- The job: centre a gearmotor in the bearing housing of a robot's wheel, and keep the inner bearing from moving toward the motor. It must slide out once the motor is off.
- All positions are measured outward from the gearhead's face.
- Gearhead: boss 12 mm in diameter, 3 long.
- Housing: bore 21.01 mm, starting near the face.
- Bearing 12 × 21 × 5: its inboard side is at 21.0. Only the outer ring may be touched, with 0.1 mm of end float.
- Rotating inside: a shaft end of 12 mm from 5.0 on, and a circlip beside the bearing whose lugs sweep 17.9 mm.
- Two M4 set screws in that shaft, at 9 and 15, are tightened with a key from outside, through 4.5 mm holes in the housing. Rubber plugs, 4.6 mm in diameter, then close these holes and reach 1.2 mm into the bore.
- Side scrub on the wheel pushes the bearing inward with up to 70 N.
- Six a year; damp, some grit.

Both fits must run true to each other, so I turn the outside and both bores in one chucking, from 6061 bar.

The sleeve is 20.97 mm outside, a sliding fit in the housing, and 20.9 long, which leaves the bearing its 0.1 mm. A floor 4 mm thick at the motor's end has a 12.03 bore for the boss and stops 1 mm short of the turning shaft.

Beyond the floor the bore opens to 19 mm. That clears the circlip's lugs by 0.5 mm all round and puts the end face on the bearing's outer ring alone. The wall left is 1 mm thick. At a key hole it still has about 57 mm², so 70 N gives 1.2 MPa.

The two key holes are 5 mm, a little larger than the housing's, so that a small error in turning the sleeve does not block the key. In use the housing's rubber plugs reach through the sleeve's wall and keep it from turning; they are pulled before the sleeve slides out.

CAD program (CadQuery, mm):

```python
"""Motor pilot. Centres the gearhead's boss in the bearing bore, and backs the inboard bearing; it slides out when the motor is off.
z runs outward, and the gearhead's face is at z = -2."""

import cadquery as cq

SHEET = 2
MOTOR_BOSS = 12
CARRIER_LIP = 19
HUB_SEAT = 21
HUB_BEARINGS_Z = (19, 32)
END_FLOAT = 0.1
PILOT_PLAY, PILOT_FLOOR = 0.03, 2
SET_SCREWS = (7, 13)
PILOT_KEY_HOLE = 5

r, bore, end = (HUB_SEAT - PILOT_PLAY) / 2, (MOTOR_BOSS + PILOT_PLAY) / 2, HUB_BEARINGS_Z[0] - END_FLOAT
pilot = (
    cq.Workplane("XZ")
    .polyline([
        (bore + 0.5, -SHEET),
        (r, -SHEET),
        (r, end - 0.3),
        (r - 0.3, end),
        (CARRIER_LIP / 2, end),
        (CARRIER_LIP / 2, PILOT_FLOOR),
        (bore, PILOT_FLOOR),
        (bore, 0.5 - SHEET),
    ])
    .close()
    .revolve(360, (0, 0, 0), (0, 1, 0))
)

# holes for the key
key_holes = (
    cq.Workplane("XZ")
    .pushPoints([(0, z) for z in SET_SCREWS])
    .circle(PILOT_KEY_HOLE / 2)
    .extrude(-HUB_SEAT)
)

result = pilot.cut(key_holes)
```
